Folded chairs on a transport cart lean against its tubular handle. This part joins the handle's two legs and gives the chairs a rest between them.

- The legs are upright, parallel steel tubes, 30 x 1.5 mm, with axes 404 mm apart.
- This part meets both legs square, with its axis in their plane, and is welded to them all round. The legs have no openings there.
- Twelve chairs lean on it with about 75 N.
- The welded handle is then powder-coated and baked.
- It must not have edges that mark the chairs.
- 2,000 a year.

Strength hardly matters: 75 N at the middle of the 374 mm between the legs gives 75 × 374 / 4 / 912 mm³ = 8 MPa in the legs' own 30 x 1.5 mm tube. Using that S235 tube here saves a second stock size, gives equal walls at the weld and leaves a round face for the chairs.

The tube is sawn to 392 mm, and both ends are coped on a mill to the legs' 15 mm radius, so they close on the legs without a gap to fill. A full cope would run out to feather edges that burn away in welding. The saw cut stops 6 mm short of each leg's axis instead and leaves blunt tips.

Once welded, the tube is shut at both ends. A 4 mm hole at mid-length lets hot air out during welding and baking; it faces down, away from dust and drips.

CAD program (CadQuery, mm):

```python
"""Crossbar."""

import cadquery as cq

TUBE_D = 30
TUBE_WALL = 1.5
LEG_X = 202  # from mid-length to each leg's axis
COPE_TIP = 6  # the crossbar's blunt tips end this far from the legs' axes
VENT_D = 4  # under the crossbar
CROSSBAR_L = 2 * (LEG_X - COPE_TIP)

bar = (
    cq.Workplane("YZ")
    .circle(TUBE_D / 2)
    .circle(TUBE_D / 2 - TUBE_WALL)
    .extrude(CROSSBAR_L / 2, both=True)
)

copes = (
    cq.Workplane("XY")
    .pushPoints([(-LEG_X, 0), (LEG_X, 0)])
    .circle(TUBE_D / 2)
    .extrude(TUBE_D, both=True)
)
vent = cq.Workplane("XY").circle(VENT_D / 2).extrude(-TUBE_D)

result = bar.cut(copes).cut(vent)
```
